Please design the hook that holds down the front of a docked robot arm. The arm's base has a toe 40 mm wide, 8 mm high and 4 mm long. It slides in toward the nose, and the base is then screwed down near both sides, 22 mm behind the dock's centre.

Take the dock's centre as datum and measure forward. The toe ends at 77 mm and rests on a 4 mm plate. The plate's front edge is at 78.4 mm over a width of 51.6 mm, and the shell's wall stands at 81.4 mm, or at 81.2 mm below the plate's underside. The deck around is 14 mm above the plate's top, and nothing may stand above it. M3 screws come down through the plate at 57 mm, 12 mm either side of the middle. Batteries begin at 46.5 mm, under the plate.

Pupils lift the 5 kg robot by its arm, so all 50 N may hang on the toe, with jerks up to ten times that. We need 1,500 a year.

The hook has one constant section with two thicknesses and sharp inside corners, which bent sheet cannot give. An extrusion in 6063-T6 does, and 1,500 pieces use only about 80 m of bar. Each is sawn 51 mm long, drilled, tapped and anodised.

The upright is 2.5 mm thick and fits between the plate's edge and the shell. Its lip projects 4.5 mm, covers 3 mm of the toe and hangs 8.5 mm above the plate, so the toe enters with 0.5 mm to spare. The top ends 11 mm above the plate, 3 mm below the deck.

A 50 N lift at the lip's edge acts 5.75 mm from the upright's middle. Over the toe's 40 mm that is 288/41.7 = 7 MPa, and 70 MPa in a tenfold jerk.

The foot runs 27.5 mm back under the plate. A lift therefore presses it up against the plate, and the two screws mainly keep it in place. It is 4 mm thick, enough for eight turns of M3 thread.

The model, in OpenSCAD:

```openscad
/*
Dock tab.

The origin is the middle of the hook's front face at the height of the plate's underside, 81 mm ahead of the dock's centre.
y runs back toward the tail and z up; the plate's top is z = 4.
TAB_Y, TAB_TOP and TAB_SCREWS are places on the robot, where the dock's centre is y = -31.5 and the plate's underside z = 82.
*/

$fn = 96;

FRAME_Z = 19;
FRAME_T = 3;
FRAME_TOP = FRAME_Z + FRAME_T;
POST_L = 60;
POST_TOP = FRAME_TOP + POST_L;
TAB_SCREWS = [[-12, -88.5], [12, -88.5]];
TAB_W = 51;
TAB_Y = -112.5;
TAB_WALL = 2.5;
TAB_REACH = 7;
TAB_TOP = 97;
TAB_FOOT = 30;
TAB_FOOT_T = 4;
eps = 0.01;

// The dock tab's extruded section (y, z): a foot under the plate, and a lip that hooks over the arm's base.
module tab_section() {
    top = TAB_TOP - POST_TOP;
    polygon([
        [0, -TAB_FOOT_T], [TAB_FOOT, -TAB_FOOT_T], [TAB_FOOT, 0], [TAB_WALL, 0],
        [TAB_WALL, top - TAB_WALL], [TAB_REACH, top - TAB_WALL],
        [TAB_REACH, top - 0.8], [TAB_REACH - 0.8, top], [0.8, top], [0, top - 0.8]
    ]);
}

module dock_tab() {
    difference() {
        rotate([90, 0, 90])
            linear_extrude(TAB_W, center = true)
                tab_section();
        for (p = TAB_SCREWS)
            translate([p[0], p[1] - TAB_Y, -TAB_FOOT_T - eps])
                cylinder(d = 3, h = TAB_FOOT_T + 2 * eps);
    }
}

dock_tab();
```
